At 1,800 rpm this shaft carries a vacuum pump's orbiting scroll round a 4 mm radius. Positions run forward in mm from the rear bearing's back face.
- Rear bearing: bore 20, 0–14, sliding as the shaft warms; spring and washer to 20.
- M24×1.5 nut: 33–45.
- Rear counterweight 45–60 and rotor 60–100: bore 24, shared key 8×7×50.
- Spacer: bore 30, 100–189.
- Main bearing: bore 30, 189–208, then a 5 mm shim.
- Front counterweight: bore 35, 213.5–247.5, key 10×8×25. Both keys lie opposite the crank pin.
- Two crank bearings: bore 20, 254.4–282.4, end washer with M6 screw.
- Retainer plate: 250.4–254.4, bore 41, fitted over the shaft from the rear.
- Loads: torque 2.1 Nm, thrust 1,000 N forward, 400 N centrifugal force from the scroll.
- Scroll flanks pass at 0.15 mm.
- 3,000 a year.

Everything behind the crank slides on from the rear, so the diameters grow forward: 20, 24, 30, 35, then a 40 mm collar that still passes the retainer's 41 mm bore. The shaft is turned from tempered 42CrMo4 bar and its journals are ground.

The scroll's force turns with the shaft, so the inner rings don't creep and the journals can be push fits, 19.99 and 29.99 mm. That also lets the rear bearing slide. Behind the main journal the shaft drops to 29.69 mm, so the bearing passes freely.

The pin is 20 mm thick, to suit the bearings, and 4 mm off centre. Its position is held to 0.02 mm, because error comes off the 0.15 mm flank gap. A 27 mm ring behind the bearings supports their inner rings inside the retainer.

A 10 mm hexagon socket in the rear end holds the shaft while the nut is tightened. The full M24 thread reaches 46, under the rear counterweight. If it ended at 44, 1 mm short of the nut's front face, the nut could bind on the run-out before it clamps. The run-out lies on the 23.96 mm seat, so the rotor and the counterweight still slide over it.

The model, in OpenSCAD:

```openscad
// Crankshaft. z runs forward along the shaft, and the rear bearing's back face lies at z = 10; the crank pin is offset toward +y.

$fn = 96;
eps = 0.01;

SLIP = 0.04;
JOURNAL_SLIP = 0.01;
FACE = 307;
ORBIT = 4;
TIP_GAP = 0.3;
BOSS_L = 42;
ORBITING_X = FACE - TIP_GAP;
CRANK_BEARING = [20, 47, 14];  // 7204
MAIN_BEARING = [30, 55, 19];   // 3006
REAR_BEARING = [20, 47, 14];   // 6204
MAIN_JOURNAL_D = MAIN_BEARING[0] - JOURNAL_SLIP;
REAR_JOURNAL_D = REAR_BEARING[0] - JOURNAL_SLIP;
NIP = 0.3;  // the crank bearings stand this far out of their seat in the scroll, so that the retainer clamps even the narrowest
REAR_BEARING_X = 10;
MAIN_BEARING_X = 199;
CRANK_BEARING_X = ORBITING_X - BOSS_L - NIP;
SHIM_T = 5;
RING_D = 27;
RETAINER_T = 4;
PRELOAD_L = 4;
BACK_WASHER_T = 2;
SHAFT_START = REAR_BEARING_X - 1;
PIN_START = CRANK_BEARING_X - RETAINER_T - 1;
PIN_END = CRANK_BEARING_X + 27.5;
THREAD_X = REAR_BEARING_X + REAR_BEARING[2] + PRELOAD_L + BACK_WASHER_T;
WEIGHT_SEAT_X = MAIN_BEARING_X + MAIN_BEARING[2] + SHIM_T;
ROTOR_SEAT_D = 24;
WEIGHT_SEAT_D = 35;
COLLAR_D = 40;
THREAD_END = 56;  // full thread to here, 1 mm past the nut's front face; the run-out lies on the rotor's seat
HOLD_AF = 10;
HOLD_L = 12;
MOTOR_X = 70;
MOTOR_L = 40;
FRONT_WEIGHT_X = 223.5;
FRONT_WEIGHT = [42.5, 24, 34];
COLLAR_X = FRONT_WEIGHT_X + FRONT_WEIGHT[2];
FRONT_KEY = [10, 8, 25];  // DIN 6885
ROTOR_KEY = [8, 7, 50];
KEY_PROUD = 3;
FRONT_KEY_X = FRONT_WEIGHT_X + FRONT_WEIGHT[2] / 2;
ROTOR_KEY_X = 83;

rear = REAR_JOURNAL_D / 2;
main = MAIN_JOURNAL_D / 2;
seat = ROTOR_SEAT_D / 2;
front = (WEIGHT_SEAT_D - SLIP) / 2;
rotor_end = MOTOR_X + MOTOR_L + 1;

// A hole sunk from z = 0 downwards.
module hole(d, depth) {
    translate([0, 0, -depth]) cylinder(d = d, h = depth + eps);
}

module tapped(m, pitch, depth) {
    hole(m, depth);
    hole(m - pitch, depth + 2 * pitch);
}

// size is [width, height, length]; the key lies along the shaft, on its -y side.
module key(size, d, z) {
    w = size[0];
    h = size[1];
    length = size[2];
    translate([0, h - KEY_PROUD - d / 2, z])
        rotate([90, 0, 0])
            linear_extrude(h)
                hull()
                    for (s = [-1, 1])
                        translate([0, s * (length - w) / 2]) circle(d = w);
}

// The load turns with it, so both journals are push fits.
module shaft() {
    rotate_extrude()
        polygon([
            [0, SHAFT_START], [rear - 0.5, SHAFT_START], [rear, SHAFT_START + 1], [rear, THREAD_X],
            [seat - 0.5, THREAD_X], [seat, THREAD_X + 0.5], [seat, THREAD_END],
            [seat - SLIP / 2, THREAD_END], [seat - SLIP / 2, rotor_end],
            [main - 0.15, rotor_end + 7], [main - 0.15, MAIN_BEARING_X], [main, MAIN_BEARING_X + 0.5],
            [main, WEIGHT_SEAT_X], [front, WEIGHT_SEAT_X], [front, COLLAR_X],
            [COLLAR_D / 2, COLLAR_X], [COLLAR_D / 2, PIN_START], [0, PIN_START]
        ]);
}

module pin() {
    r = CRANK_BEARING[0] / 2;
    start = PIN_START - eps;
    translate([0, ORBIT, 0])
        rotate_extrude()
            polygon([
                [0, start], [RING_D / 2, start], [RING_D / 2, CRANK_BEARING_X],
                [r, CRANK_BEARING_X], [r, PIN_END - 0.5], [r - 0.5, PIN_END], [0, PIN_END]
            ]);
}

difference() {
    union() {
        shaft();
        pin();
    }
    translate([0, ORBIT, PIN_END]) tapped(6, 1, 13);
    // a key holds it here while the shaft nut is tightened
    translate([0, 0, SHAFT_START - eps]) {
        cylinder(r = HOLD_AF / 2 / cos(30), h = HOLD_L + eps, $fn = 6);
        cylinder(d = HOLD_AF + 0.2, h = HOLD_L + 4 + eps);
    }
    key(FRONT_KEY, WEIGHT_SEAT_D, FRONT_KEY_X);
    key(ROTOR_KEY, ROTOR_SEAT_D, ROTOR_KEY_X);
}
```
